- A flat steering lever, 8 mm mild steel, turns on an upright pivot. Alone it's too thin to resist rocking. This part gives it height.
- Datum: the lever's top face, on the pivot's axis.
- The steering rods' ball joints pull 16 mm above that face. At worst, near full lock, they put about 2.5 kN sideways on the pivot. One rod slopes, so its joint, 82 mm from the pivot's axis, is then also pulled up or pushed down with about 460 N.
- Two flanged plastic bushes guide it: 18 mm bore, 20 mm outside, 8 mm long under a flange 26 mm across and 1 mm thick. One enters the lever from below, the other enters this part from above.
- Lever, part and both flanges turn between two clamped faces 30 mm apart. They need a few tenths of end play.
- Wet and dirty under the vehicle.
- 100 a year.

The end play sets the height. Of the 30 mm between the faces, the lever takes 8, the two flanges 2 and the play 0.4, which leaves 19.6 mm.

That height also suits the sideways load. The upper bush's middle comes 15.6 mm above the lever, almost level with the ball joints at 16. The rods' sideways pull therefore goes nearly straight into that bush. The sloping rod still rocks the lever: 460 N at 82 mm is 38 N m. The bushes' middles are 19.6 mm apart, so that adds about 1.9 kN to each, and on the upper one it acts nearly the same way as the 2.5 kN. The pressure there is 4,400 N over 18 x 8 mm, or 31 MPa. That calls for bushes of a fibre-filled bearing plastic rated well above it, not of plain nylon.

The part is a plain ring, 28 mm outside and, once reamed, 20 mm inside. Its wall is then 4 mm, which leaves the bush's 26 mm flange fully supported. I saw it from S235 because it's welded to a mild steel lever.

Welding would pull a finished bore out of line, so hub and lever are reamed together afterwards, in one pass. A bore already at 20 mm would leave the reamer nothing to cut, so I draw the ring's at 19.5 mm. I ask the lever's designer to make the lever's bore 19.5 mm before welding too. Zinc plating follows.

The part in OpenSCAD (millimetres):

```openscad
// Crank hub.

$fn = 96;

PIVOT_BUSH = [20, 9];
REAM_STOCK = 0.5;  // left on the bore's diameter, to be reamed out together with the lever's after welding
CRANK_HUB = [28, 19.6];  // diameter and height; with the lever and two flanges, 0.4 less than the 30 between the clamped faces

eps = 0.01;

module make_ring(inside, outside, height) {
    difference() {
        cylinder(d = outside, h = height);
        translate([0, 0, -eps])
            cylinder(d = inside, h = height + 2 * eps);
    }
}

make_ring(PIVOT_BUSH[0] - REAM_STOCK, CRANK_HUB[0], CRANK_HUB[1]);
```
